A small drone motor has 14 arc magnets inside a steel rotor sleeve. Neighbouring magnets have opposite poles and pull together. This part spaces them evenly and sets their height while the adhesive cures, then stays in the motor.

Heights are from the motor's mounting face:
- Sleeve: bore 21.4 mm, from 4.4 to 13.9 mm.
- Magnets: 1.4 mm thick, 7 mm high, 20.6° wide, on a 25.7° pitch. They are pushed in from above and must stand at 5.2 to 12.2 mm.
- Stator: 18 mm across, standing still inside the magnets.
- The part may not carry magnetic flux between the poles.
- Speed up to 12,600 rpm; up to 80 °C.
- Four motors a craft, 120,000 parts a year.

Steel would bridge the poles, so the cage is a PA6 moulding, bonded into the sleeve.

A ring 0.8 mm high fills the space from the sleeve's lower edge at 4.4 mm to the magnets' seat at 5.2 mm. Its bore of 18.74 mm lies 0.37 mm outside the stator's rim. The magnets leave only 0.28 mm, so the cage is never the first to touch.

Fourteen teeth stand on the ring, one in each 5.1° gap. They are 0.3° narrower than the gap, about 0.03 mm a side. They rise only 3 mm up the 7 mm magnets: enough to hold them apart, while a tooth stays about 0.7 mm thick at its drafted tip and fills easily. At speed, cage and magnets press outward against the steel.

CAD program (OpenSCAD, mm):

```openscad
// Magnet cage. A ring under the magnets, whose comb spaces them evenly.

$fn = 180;
eps = 0.01;

DRAFT = 1;
SLEEVE_BORE = 21.4;
SLEEVE_Z = 4.4;
POLES = 14;
MAGNET_THICK = 1.4;
MAGNET_HIGH = 7;
MAGNET_FILL = 0.8;
COMB_HIGH = 3;
SPIGOT_Z = 12.2;

// A piece of a ring about the z axis, which tapers from z to the height 'to'.
// Its foot reaches eps below z, into the ring that carries it.
module sector(inner, outer, middle, angle, z, to) {
    high = to - z;
    lean = tan(DRAFT);
    size = 4 * outer;

    translate([0, 0, z])
        rotate([0, 0, middle])
            difference() {
                turned([
                    [inner - eps * lean, -eps],
                    [outer + eps * lean, -eps],
                    [outer - high * lean, high],
                    [inner + high * lean, high]
                ]);
                // The two flanks, each leaning towards the middle
                for (side = [-1, 1])
                    rotate([0, 0, side * angle / 2])
                        rotate([side * DRAFT, 0, 0])
                            translate([-size / 2, side > 0 ? 0 : -size, -1])
                                cube([size, size, high + 2]);
            }
}

module turned(profile) {
    rotate_extrude()
        polygon(profile);
}

outer = SLEEVE_BORE / 2 - 0.03;
seat = SPIGOT_Z - MAGNET_HIGH;
pitch = 360 / POLES;
inner = outer - MAGNET_THICK + 0.1;

union() {
    turned([[inner, SLEEVE_Z], [outer, SLEEVE_Z], [outer, seat], [inner, seat]]);
    for (i = [0 : POLES - 1])
        rotate([0, 0, i * pitch])
            sector(inner + 0.05, outer - 0.05, (1 + MAGNET_FILL) * pitch / 2,
                   (1 - MAGNET_FILL) * pitch - 0.3, seat, seat + COMB_HIGH);
}
```
